- A coloured surround for the face screen of a pocket toy. It also keeps the screen's lens in place.
- Datum: the flat floor of a pocket in the toy's ABS front shell.
- Pocket: 25.8 × 17.2 mm with bowed sides, the long ones rising 0.9 mm and the short ones 0.7 mm. Its corners are rounded to 3.1 mm. At the right-hand end its floor has a relief 0.6 mm deep and 3.6 mm high.
- The shell's domed skin lies about 2 mm above the floor at the short sides and 4 to 5 mm at the long ones. The surround should stand visibly proud of it.
- Lens: body 22.2 × 13.6 mm, with a flange of 23.5 × 14.9 mm, 1 mm thick, lying on the floor.
- Children's fingernails will try its edge.
- 200,000 a year.

The frame must fill a bowed pocket and trap a lens, so I make it a single ABS ring, 25.6 × 17 mm. That leaves 0.1 mm a side. ABS also lets it be cemented to an ABS shell.

The rim is 1.6 mm wide and its opening 22.4 × 13.8 mm. A rebate 1 mm deep at the back takes the lens's flange and overlaps it by 0.55 mm a side, so the lens cannot come out forward.

The front follows the dome of the body and stands about 0.9 mm proud. Its edges are rounded by 0.55 mm, which gives a fingernail little to catch.

The outside narrows toward the front for the cavity, and the opening does the same for the core behind it. The gate sits on the back, over the relief in the pocket, so its mark neither shows nor lifts the frame.

CAD program (CadQuery, mm):

```python
"""Screen frame, in the toy's own axes: the pocket's floor is at y = -16.3, its middle at x = 0, z = 31.5, and the front looks toward -y."""

import math
import cadquery as cq

EGG = [(0, 11), (6.5, 11.4), (12, 12.8), (18.8, 17.3), (22.9, 25.3), (23.8, 33), (22.2, 43.5), (18.8, 51.6), (14.7, 57.7), (8, 63.3), (0, 65.2)]  # radius, height
EGG_DEPTH = 0.92  # depth over width
DRAFT = math.tan(math.radians(0.6))
BURIED = 24  # the outlines are drawn this far forward of y = 0, past the dome
FACE_Z = 31.5
FRAME_W, FRAME_H, FRAME_R, FRAME_RIM, FRAME_PROUD = 25.6, 17, 3, 1.6, 0.9
FRAME_BOW = (0.9, 0.7)  # rise of the long and of the short sides
LENS_FLANGE = 1
POCKET_Y = -16.3


def egg(inset):
    """The front half of the body as a solid, its side line drawn that far inside the skin."""
    ends = [(1, 0), (-1, 0)]
    skin = cq.Workplane("XZ").spline(EGG, tangents=ends, scale=False).val()
    points = [skin.positionAt(k / 16) + skin.tangentAt(k / 16).cross(cq.Vector(0, 1, 0)) * inset for k in range(17)]
    half = (
        cq.Workplane("XZ")
        .spline([(p.x, p.z) for p in points], tangents=ends, scale=False)
        .close()
        .revolve(180, (0, 1, 0), (0, 0, 0))
    )
    depth = cq.Matrix([[1, 0, 0, 0], [0, EGG_DEPTH, 0, 0], [0, 0, 1, 0]])
    return cq.Workplane(obj=half.val().transformGeometry(depth))


def outline(less):
    """The bowed outline of the screen frame, inset."""
    w, h = FRAME_W / 2 - less, FRAME_H / 2 - less
    x, z = w - FRAME_BOW[1], h - FRAME_BOW[0]
    return (
        cq.Sketch()
        .arc((x, z), (0, h), (-x, z))
        .arc((-x, z), (-w, 0), (-x, -z))
        .arc((-x, -z), (0, -h), (x, -z))
        .arc((x, -z), (w, 0), (x, z))
        .assemble()
        .vertices()
        .fillet(max(FRAME_R - less, 0.8))
    )


def barrel(inset, y0, y1, draft):
    """The bowed outline of the screen frame, inset, along y; it widens toward y1, or narrows if draft is negative."""
    length = y0 - y1
    return (
        cq.Workplane("XZ", origin=(0, y0, FACE_Z))
        .placeSketch(
            outline(inset),
            outline(inset - length * draft).moved(cq.Location(cq.Vector(0, 0, length))),
        )
        .loft(ruled=True)
    )


frame = (
    barrel(0, POCKET_Y, -BURIED, -DRAFT)
    .intersect(egg(-FRAME_PROUD))
    .cut(barrel(FRAME_RIM, POCKET_Y, -BURIED, -DRAFT))
)

# the edges round the face that looks forward
frame = frame.faces().filter(lambda f: f.normalAt().y < -0.7).edges().fillet(0.55)

frame = frame.cut(barrel(0.95, POCKET_Y, POCKET_Y - LENS_FLANGE, 0))  # rebate for the lens

result = frame
```
